- The dark centrepiece of a lit belt across a delivery robot's door. It covers the middle of a glowing blue rim, so that only a bright border shows.
- Datum: the centre of the rim's flat front face.
- Rim: a long octagon, 94 mm wide and 53 mm high, with upright ends 26 mm high. Its front edge is chamfered by 1.5 mm all round.
- The piece is bonded to that flat face, and nothing may show from the front.
- Light comes from behind, from a strip along the horizontal centre line.
- Guests touch it, and staff wipe it with a damp cloth. It carries no load.
- 2,000 a year.

This is a flat, glossy, dark plate with no load, so it's laser-cut from 1.5 mm opaque black acrylic sheet. A smoked, see-through sheet won't do: the light strip and the bond would show through it. The cut leaves a clean edge, and a mould would add nothing to a flat shape.

The outline repeats the rim's octagon at a smaller size, 82 x 36 mm. That leaves a lit border of 6 mm at the ends and 8.5 mm at top and bottom, chamfer included. The corners are rounded, with 3 mm at the ends and 20 mm above and below, so the plate looks soft and has no sharp point to catch a cloth.

There are no holes or clips: the whole back is free for the bond. The plate stands 1.5 mm proud of the rim.

The model, in build123d:

```python
"""Buckle."""

from build123d import *

BUCKLE = [(0, -18, 0), (9, -18, 20), (41, -8.5, 3), (41, 8.5, 3), (9, 18, 20), (0, 18, 0)]


def rounded(corners):
    """A face in the XY plane through (x, y, corner radius)."""
    face = Face(Wire.make_polygon([c[:2] for c in corners]))
    for x, y, radius in corners:
        if radius:
            face = face.fillet_2d(radius, [face.vertices().sort_by_distance((x, y, 0))[0]])
    return face if face.normal_at().Z > 0 else -face


def both_sides(half, grow=0):
    """The whole outline from its half, which starts and ends on the centre line."""
    corners = [*half, *[(-x, z, r) for x, z, r in half[-2:0:-1]]]
    face = rounded([c for c in corners if c[0] or c[2]])
    return Face(face.outer_wire().offset_2d(grow)) if grow else face


with BuildPart() as buckle:
    with BuildSketch():
        add(both_sides(BUCKLE))
    extrude(amount=1.5)

result = buckle.part
```
